Two of these let a robot's main-brush unit rise 6 mm for wet floors and sink 1.2 mm into low spots; that makes 600,000 a year. Heights are from the chassis's underside. The brush unit has a blind hole of 3.94 mm whose mouth is at −6 mm and whose floor is at −10.6 mm in the normal position. The chassis has a guide bore open from 0 to +17 mm. The bore tapers, and only its top 2.8 mm has the true width of 4.2 mm. When the brush guard runs into a sill, each guide takes about 12 N sideways. The place is dusty and sometimes damp.

The holes ask for 4 mm, which leaves 0.06 mm of press in the brush unit and 0.2 mm of play in the guide. The tolerances of the wire and the moulded hole can use up that press, so where the pin sits in the plastic it has a rolled knurl, 4.1 mm across, from 0.4 to 4.4 mm above its lower end. Its ridges have 0.16 mm of press. That end must go in first: both ends taper alike, but the plain one could work loose. The length is mine to choose. At 28 mm the tip stands at +17.4 mm, and at +16.2 mm with the brush sunk. So it always stays in the narrow top of the bore, which starts at +14.2 mm, and the unit doesn't wobble when it floats.

The guide bears only in its narrow top, so up to 21.4 mm of pin stands free below it. 12 N x 21.4 mm gives 257 N mm, or 41 MPa on a 4 mm section and 44 MPa on the 3.9 mm across the knurl's grooves, so plain C10C steel is ample. It is cut from wire and pointed in a heading machine, then knurled between rolling dies, with no turning, and zinc-plated against the damp. Both ends taper to 3.2 mm over 0.4 mm, so the pin finds its hole and later the guide.

The model, in CadQuery:

```python
"""Brush guide pin, upright. Its lower end is at z = 0, which is 10.6 mm below the chassis's underside in the normal position."""

import math

import cadquery as cq


def dowel_profile(d, long):
    return [(0, 0), (d * 0.4, 0), (d / 2, d * 0.1), (d / 2, long - d * 0.1), (d * 0.4, long), (0, long)]


def dowel(d, long):
    return cq.Workplane("XZ").polyline(dowel_profile(d, long)).close().revolve(360, (0, 0), (0, 1))


def knurled(pin, groove, ridge, low, high, count):
    """The pin with a band of straight ridges, raised by the metal from the grooves between them."""
    points = [
        (
            (ridge, groove)[k % 2] / 2 * math.cos(math.pi * k / count),
            (ridge, groove)[k % 2] / 2 * math.sin(math.pi * k / count),
        )
        for k in range(2 * count)
    ]
    core = groove / 2 - 0.2
    plane = cq.Workplane("XY", origin=(0, 0, low))
    ring = plane.circle(ridge / 2).circle(core).extrude(high - low)
    band = cq.Workplane("XY", origin=(0, 0, low)).polyline(points).close().extrude(high - low)
    return pin.cut(ring).union(band)


BRUSH_PIN = (4, 28)
KNURL = (3.9, 4.1, 0.4, 4.4, 24)  # across its grooves and its ridges, from and to, number of ridges; it grips the brush unit

result = knurled(dowel(*BRUSH_PIN), *KNURL)
```
